A 136 mm long light bar stands on edge across the tail of a small quadcopter. Screws from the floor hold its lower edge; this bracket has to keep it upright.

Measure from the middle of the bar's forward face, at floor level. The bar has M2 threads at 20 mm to each side, 9.5 mm up. M2.5 screws come up through the floor at 20 mm to each side, 2.5 mm ahead of that face, and stand 4 mm above the floor. The bar's electrical socket pokes forward from 30 mm outward on the left, so end before it.

The battery is slid in over the top of the bracket; keep below 14 mm. The bar weighs 25 g and landings reach 10 g, so the load is 2.5 N plus knocks from behind. Make 1,000 a year.

Two sets of screws meet in this piece: vertical ones from the floor and horizontal ones into the bar, both 20 mm out. They must not run into each other. The floor threads stop 4.8 mm up, and the 2.2 mm clearance holes for the bar start at 8.4 mm, which leaves 3.6 mm of solid metal.

Thickness follows from the floor screws. At 2.5 mm ahead of the bar they sit in the middle of a 5 mm plate, with 1.25 mm of wall each side. I rout the profile from aluminium 6061 plate, tap the feet on edge and anodise it. The load is slight, so the plate needs no more than the threads do.

At 13.5 mm high it stays under the battery's path, and at 50 mm long it ends 5 mm short of the socket. An arch 32 mm wide and 10.5 mm high takes out the middle, leaving two feet 8 mm wide joined by a 3 mm bridge.

The part in build123d (millimetres):

```python
"""Tail bracket."""

from math import radians, sin, tan
from build123d import *

CLEAR = {2: 2.2, 2.5: 2.7, 3: 3.2}  # clearance holes by thread
LEAD_IN = 0.2  # chamfer at the mouth of a tapped hole
BAR_BACK_SCREW = (20, 9.5)  # x, height
BRACKET_T, BRACKET_L, BRACKET_H = 5, 50, 13.5
BRACKET_ARCH = (32, 10.5)
BRACKET_SCREW, BRACKET_TAP = 20, 4.8


def rounded(corners, radius=0):
    """A face through corners (x, y) or (x, y, radius)."""
    points = [Vector(c[0], c[1]) for c in corners]
    runs = []
    for k, corner in enumerate(corners):
        here, r = points[k], corner[2] if len(corner) > 2 else radius
        back, on = (points[k - 1] - here).normalized(), (points[(k + 1) % len(points)] - here).normalized()
        half = radians(back.get_angle(on)) / 2
        runs.append((here + back * (r / tan(half)), here + (back + on).normalized() * (r / sin(half) - r), here + on * (r / tan(half))) if r else (here, None, here))
    edges = []
    for (start, middle, end), following in zip(runs, runs[1:] + runs[:1]):
        if middle is not None:
            edges.append(Edge.make_three_point_arc(start, middle, end))
        if (following[0] - end).length > 1e-6:
            edges.append(Edge.make_line(end, following[0]))
    face = Face(Wire(edges))
    return face if face.normal_at().Z > 0 else -face


def turned(*profile):
    """Revolves corners (r, z) about z."""
    with BuildPart() as body:
        with BuildSketch(Plane.XZ):
            add(rounded(profile))
        revolve(axis=Axis.Z)
    return body.part


def both(x, *rest):
    return [(x, *rest), (-x, *rest)] if x else [(x, *rest)]


def tapped_hole(d, depth):
    """Down the z axis of each place, with its lead-in."""
    return turned((0, 0), (d / 2 + LEAD_IN, 0), (d / 2, -LEAD_IN), (d / 2, -depth), (0, -depth))


def bracket_outline():
    x, h = BRACKET_ARCH[0] / 2, BRACKET_ARCH[1]
    side = [(x, h, 3.5), (x, 0, 0), (BRACKET_L / 2 - 1, 0, 0), (BRACKET_L / 2 - 1, 5, 3.5), (BRACKET_L / 2, 9, 3), (BRACKET_L / 2, BRACKET_H, 1.5)]
    return rounded(side + [(-u, v, r) for u, v, r in side[::-1]])


with BuildPart() as bracket:
    extrude(bracket_outline(), BRACKET_T)
    with Locations(*both(*BAR_BACK_SCREW, BRACKET_T)):
        Hole(CLEAR[2] / 2)
    with Locations(*[Location((x, 0, BRACKET_T / 2), (90, 0, 0)) for x in (BRACKET_SCREW, -BRACKET_SCREW)]):
        add(tapped_hole(2.5, BRACKET_TAP), mode=Mode.SUBTRACT)

result = bracket.part
```
